We need the bracket that holds the two front rubber dampers of a drone's camera pod. Coordinates: x from the centre line, y rearward, z up.

The dampers stand at (±5.5, −42.7) with their barrels on z 36. Each has a 6 mm neck and a groove 2 mm high. Their retaining screws hang down to z 29, and the pod above may sink to z 40.5.

The bracket stands on a deck 25 mm wide, whose top passes y −29.3, z 26.1 and rises 10° toward the nose. It ends at y −35. M3 screws come up square to it at x ±9.5 on that line. Below, parallel to the deck, a plate 24 mm wide has tabs 4 × 2 mm at y −41.2, z 19.6, reaching x ±13.7, to steady the bracket. Guards on both sides leave 32 mm.

The rubber brings 3 N a damper; a crash brings far more. Outdoor use, 300 a year.

Tray, legs and sloping feet in one piece would need a costly mould, so at 300 a year it is printed. ASA stands sunlight and is stiff enough to leave the springing to the rubber. It can crack in a hard crash; the piece is then replaced.

The tray's floor is 2 mm thick to fill the dampers' grooves, and a rim up to z 39 stiffens it while staying 1.5 mm below the sunken pod. The body is 31.6 mm wide, 0.2 mm clear of each guard, with 3 mm side walls.

Two feet stand on the deck, with bores 4 mm across and 5.5 mm deep for M3 heat-set inserts, since threads in plastic would wear out. The walls run down past the deck as legs. Grooves lead the plate's tabs up into slots that have 0.3 mm of play fore, aft and above. Below the tabs the slots stay open to the grooves, so only the screws keep the bracket from lifting. Between the legs the retaining screws hang free. It prints rim down, with supports under the floor, the feet and the rear ends of the walls.

The part in FreeCAD (millimetres):

```python
"""Nose bridge. Drawn in the brief's coordinates."""

import FreeCAD as App
import Part
from FreeCAD import Vector

SIDE_X = 19
FRONT_DAMPER = (5.5, -42.7, 36)
DAMPER_NECK = 6
DAMPER_GROOVE = 2
STRIP_T = 3
DECK_Z, DECK_SLOPE, DECK_T = 19.7, 10, 2.5
DECK_TONGUE = (12.5, -36, -25)  # half its width, and where the bridge's feet stand on it
POST_L = 5
PLATE_T = 2
PLATE_TAB = (-40.6, 4, 13.7)  # middle, length, reach: they guide the bridge's legs to their place
PLATE_DROP = DECK_T / 2 + POST_L + PLATE_T
BRIDGE_PLAY, PRINT_PLAY = 0.2, 0.3
BRIDGE_X, BRIDGE_LEG, BRIDGE_TOP, BRIDGE_LIP, BRIDGE_REAR = SIDE_X - STRIP_T - BRIDGE_PLAY, 3, 39, 33, -24
BRIDGE_SIDE = [(-51, BRIDGE_TOP), (-52.7, BRIDGE_LIP), (-47, BRIDGE_LIP), (-46, 31), (-46.5, 20), (-44, 17), (-36, 15.5), (BRIDGE_REAR, 24.5),
               (BRIDGE_REAR, FRONT_DAMPER[2]), (-33, FRONT_DAMPER[2]), (-36, BRIDGE_TOP)]
BRIDGE_HALF = [(9.7, -53), (BRIDGE_X, -42), (BRIDGE_X, -20)]
TRAY_HALF = [(9, -48.5), (BRIDGE_X - BRIDGE_LEG, -41.5), (BRIDGE_X - BRIDGE_LEG, -15)]
TRAY_REAR = -36.5
FOOT_X, BRIDGE_SCREW = 5.5, (9.5, -30)  # two feet stand on the deck, and are screwed down to it from below
INSERT_D, INSERT_L, INSERT_ROOM = 4, 4, 1.5  # M3 heat-set insert


def upright(corners, z, height, radius):
    """A block that stands at z on the outline through the (x, y) corners, its upright edges rounded."""
    points = [Vector(x, y, z) for x, y in corners]
    block = Part.Face(Part.makePolygon(points + points[:1])).extrude(Vector(0, 0, height))
    return block.makeFillet(radius, [e for e in block.Edges if e.BoundBox.ZLength > height / 2])


def across(corners, x, width):
    """A block with the side outline through the (y, z) corners, from x on."""
    points = [Vector(x, y, z) for y, z in corners]
    return Part.Face(Part.makePolygon(points + points[:1])).extrude(Vector(width, 0, 0))


def both_sides(half):
    return half + [(-x, y) for x, y in reversed(half)]


ON_DECK = App.Placement(Vector(0, 0, DECK_Z), App.Rotation(Vector(1, 0, 0), -DECK_SLOPE))  # the deck's middle plane

floor, inner = FRONT_DAMPER[2], BRIDGE_X - BRIDGE_LEG
tab = ON_DECK * App.Placement(Vector(0, PLATE_TAB[0], PLATE_T / 2 - PLATE_DROP), App.Rotation())
sole = [(p.y, p.z) for p in (ON_DECK.multVec(Vector(0, y, DECK_T / 2)) for y in DECK_TONGUE[1:])]

bridge = across(BRIDGE_SIDE, -BRIDGE_X, 2 * BRIDGE_X)
bridge = bridge.common(upright(both_sides(BRIDGE_HALF), 0, BRIDGE_TOP, 1))
bridge = bridge.cut(upright(both_sides(TRAY_HALF), floor, BRIDGE_TOP, 2))
bridge = bridge.cut(upright(both_sides(TRAY_HALF), 0, floor - DAMPER_GROOVE, 2))
bridge = bridge.cut(Part.makeBox(2 * inner, 60, BRIDGE_LIP, Vector(-inner, -60, 0)))
bridge = bridge.cut(Part.makeBox(2 * inner, -TRAY_REAR, BRIDGE_TOP, Vector(-inner, TRAY_REAR, 0)))

foot_side = [*sole, (sole[1][0], floor), (TRAY_REAR, floor), (TRAY_REAR, floor - DAMPER_GROOVE)]
feet = [across(foot_side, x, inner - FOOT_X) for x in (FOOT_X, -inner)]
bridge = bridge.multiFuse(feet).removeSplitter()

for x, y in both_sides([FRONT_DAMPER[:2]]):
    bridge = bridge.cut(Part.makeCylinder(DAMPER_NECK / 2, BRIDGE_TOP, Vector(x, y, 0)))

slot_l, slot_t = PLATE_TAB[1] + 2 * PRINT_PLAY, PLATE_T + 2 * PRINT_PLAY
slot = Part.makeBox(2 * BRIDGE_X, slot_l, slot_t, Vector(-BRIDGE_X, -slot_l / 2, -slot_t / 2))
slot = slot.makeFillet(0.4, [e for e in slot.Edges if e.BoundBox.XLength > BRIDGE_X])
bridge = bridge.cut(slot.transformed(tab.toMatrix()))

# grooves lead the tabs up to their slots
groove_x, groove_l = PLATE_TAB[2] + BRIDGE_PLAY, PLATE_TAB[1] + 3 * PRINT_PLAY
bridge = bridge.cut(Part.makeBox(2 * groove_x, groove_l, 10, Vector(-groove_x, tab.Base.y - groove_l / 2, tab.Base.z - 10)))

for x, y in both_sides([BRIDGE_SCREW]):
    hole = Part.makeCylinder(INSERT_D / 2, INSERT_L + INSERT_ROOM, Vector(x, y, DECK_T / 2))
    bridge = bridge.cut(hole.transformed(ON_DECK.toMatrix()))

result = bridge.removeSplitter()
Part.show(result)
```
